Over the end of the residual hand, a hard rib in the roof of a prosthetic palm slopes down toward the fingers. The child's hand must not touch it bare.

Take as datum the line where the rib's flat underside starts to curve. From there it bends down through 29° at a radius of 20 mm, then runs straight for another 14.5 mm to the palm's front wall. The rib is 18 mm wide. Another pad, 3 mm thick, ends at the datum, and the surfaces should carry on without a step. That pad is glued under an arch across the hand, of 60 mm radius, whose crown lies 0.2 mm below the rib's flat underside. The limb's end brushes along here whenever the hand is put on. The pad goes in from the open wrist end, and is replaced between wearers.

This pad is 3 mm thick, like its neighbour, but equal thickness alone would leave a step: the neighbour's face follows the arch, and hangs 0.2 mm lower in the middle and 0.9 mm lower at the rib's edges (57 - √(57² - 9²) = 0.7, plus 0.2). The neighbour's designer is therefore asked to bevel the underside of its last 5 mm, across the rib's width, from nothing to 0.2 mm in the middle and 0.9 mm at the edges. That makes its end straight across and level with this pad, and still 2.1 mm thick at its thinnest. As drawn, the neighbour has no bevel and the step is still there, so this must be done before the pads are made.

This pad is as wide as the rib, 18 mm, so no hard edge is left beside it.

It begins at the datum, follows the 20 mm bend through 29°, and runs on for 12 mm of the 14.5 mm ramp. That leaves 2.5 mm before the front wall, so the pad does not bunch up there when it is pushed into place.

Closed-cell foam keeps sweat out. The strip is cut flat by laser, about 22 mm long, and bent warm to the ramp. A flat strip would try to spring off the curve and lift where the limb rubs past. Glue holds it, and it peels off for the next wearer.

CAD program (build123d, mm):

```python
"""Spine liner."""

import math
from build123d import *

SPINE_HALF = 9
RAMP_SLOPE = 29
RAMP_R = 20
LINER_T = 3
SPINE_LINER_RAMP = 12
SPINE_LINER = (2 * SPINE_HALF, LINER_T, 0, (RAMP_R, RAMP_SLOPE, SPINE_LINER_RAMP))


def pad(width, thickness, first, *bends):
    """A strip that runs along x from the origin; a positive angle bends it down. Its top is the glued face."""
    with BuildPart() as strip:
        with BuildSketch(Plane.XZ):
            with BuildLine():
                ends = []
                for depth in (0, thickness):
                    spot, way = Vector(first, -depth), Vector(1, 0)
                    if first:
                        Line((0, -depth), spot)
                    for radius, angle, leg in bends:
                        arc = JernArc(spot, way, radius - math.copysign(depth, angle), -angle)
                        way = arc % 1
                        spot = arc @ 1 + way * leg
                        if leg:
                            Line(arc @ 1, spot)
                    ends.append(spot)
                Line((0, 0), (0, -thickness))
                Line(*ends)
            make_face()
        extrude(amount=width / 2, both=True)
    return strip.part


result = pad(*SPINE_LINER)
```
